Each end of a grinding motor's shaft needs a part that clamps the bearings' inner rings through a sleeve and throws off coolant and grit. One design should serve both ends: 400 a year. Zero is the fixed cap's outer face.

- **Shaft:** M28 × 1.5 thread from 2 to 10 mm outside; ground 29.985 mm seat from 1 mm inside.
- **Sleeve:** end face 7.5 mm inside, flat from 30.6 to 35.1 mm across, reached through a 37 mm hole in the cap.
- **Front only:** a fixed ring tongue, 46 to 53 mm across, stands out 2.5 mm. The wheel holder starts at 11 mm.
- **Rear only:** a fixed skirt of 77.2 mm bore surrounds the part, with a 4.6 mm key hole 6.3 mm out.

Clamping force is about 10 kN, an estimate to be tested. The shaft runs at up to 3,600 rpm either way, without slackening the clamp.

One piece acts as bearing nut, flinger and half of a maze. It is turned from 42CrMo4 and ground where it must run true.

The 36 mm hub passes the cap with 0.5 mm all round and presses on the sleeve. The pressure is 10,000/(0.785 × (35.1² − 30.6²)) = 43 MPa, low for this steel. The thread has play, so a ground 30 mm bore behind it centres the part with 0.015 mm play.

The 76.2 mm rim clears the rear skirt by 0.5 mm. A groove 45 to 54 mm across and 2.5 mm deep runs round the front tongue with 0.5 mm gaps; at the rear it stays empty.

A spanner cannot grip the rim inside the skirt, so two 5 mm holes take a pin wrench. Since the shaft may reverse, two M4 screws lock the thread. They lie in line with the skirt's key hole, and opposite each other for balance.

The part in OpenSCAD (millimetres):

```openscad
// Shroud. Its outer face lies on z = 0, and +Z points toward the bearings; the cap's outer face, the brief's zero, is at z = 10.

$fn = 192;

INCH = 25.4;
EDGE = 0.5;  // broken edges
POINT = tan(20) / 2;  // length of a 140 degree drill point, in diameters
M4 = 4;
SHROUD_THREAD = 28;
BORE = 30;
SEAL_BORE = 36;
SEAL_EDGE = 0.3;
RELIEF_W = 2;  // grinding reliefs
RELIEF_DEPTH = 0.3;
TUBE_D = 3 * INCH;
SHROUD_T = 9.5;
GAP = 0.5;
TONGUE_BORE = 46;  // maze
TONGUE_D = 53;
TONGUE_H = 2.5;
PIN_CIRCLE = 63;
PIN_D = 5;
PIN_DEPTH = 5;
HUB_L = 8;  // the hub clamps the sleeve, and its ground bore centres the shroud on the shaft
THREAD_L = 8;
LOCK_ANGLE = 45;
LOCK_Z = 3.7;
LOCK_HOLE = 4.6;
LOCK_HOLE_DEPTH = 14;
SHROUD_L = SHROUD_T + HUB_L;
eps = 0.01;

// A hole along +Z in steps of [diameter, depth], which ends in the drill's point.
module drilled(steps) {
    last = steps[len(steps) - 1];
    walls = [
        for (i = [0 : len(steps) - 1])
            for (z = [i == 0 ? -eps : steps[i - 1][1], steps[i][1]])
                [steps[i][0] / 2, z]
    ];
    rotate_extrude()
        polygon(concat([[0, -eps]], walls, [[0, last[1] + POINT * last[0]]]));
}

// A place on a rim, +Z toward the axis.
module radial(radius, angle, z) {
    rotate([0, 0, angle])
        translate([radius, 0, z])
            rotate([0, -90, 0])
                children();
}

module shroud_section() {
    difference() {
        polygon([
            // outside
            [TUBE_D / 2 - EDGE, 0],
            [TUBE_D / 2, EDGE],
            [TUBE_D / 2, SHROUD_T - EDGE],
            [TUBE_D / 2 - EDGE, SHROUD_T],
            [SEAL_BORE / 2, SHROUD_T],
            [SEAL_BORE / 2, SHROUD_L - SEAL_EDGE],
            [SEAL_BORE / 2 - SEAL_EDGE, SHROUD_L],
            // inside
            [BORE / 2 + SEAL_EDGE, SHROUD_L],
            [BORE / 2, SHROUD_L - SEAL_EDGE],
            [BORE / 2, THREAD_L],
            [SHROUD_THREAD / 2, THREAD_L],
            [SHROUD_THREAD / 2, EDGE],
            [SHROUD_THREAD / 2 + EDGE, 0]
        ]);
        // pilot relief
        translate([BORE / 2 - eps, THREAD_L])
            square([RELIEF_DEPTH + eps, RELIEF_W]);
        // maze
        translate([TONGUE_BORE / 2 - GAP, SHROUD_T - TONGUE_H])
            square([(TONGUE_D - TONGUE_BORE) / 2 + 2 * GAP, TONGUE_H + eps]);
    }
}

module shroud() {
    difference() {
        rotate_extrude() shroud_section();
        for (turn = [0, 180]) {
            // for a pin wrench
            rotate([0, 0, turn])
                translate([PIN_CIRCLE / 2, 0, 0])
                    drilled([[PIN_D, PIN_DEPTH]]);
            radial(TUBE_D / 2, LOCK_ANGLE + turn, LOCK_Z)
                drilled([[LOCK_HOLE, LOCK_HOLE_DEPTH], [M4, TUBE_D / 3]]);
        }
    }
}

shroud();
```
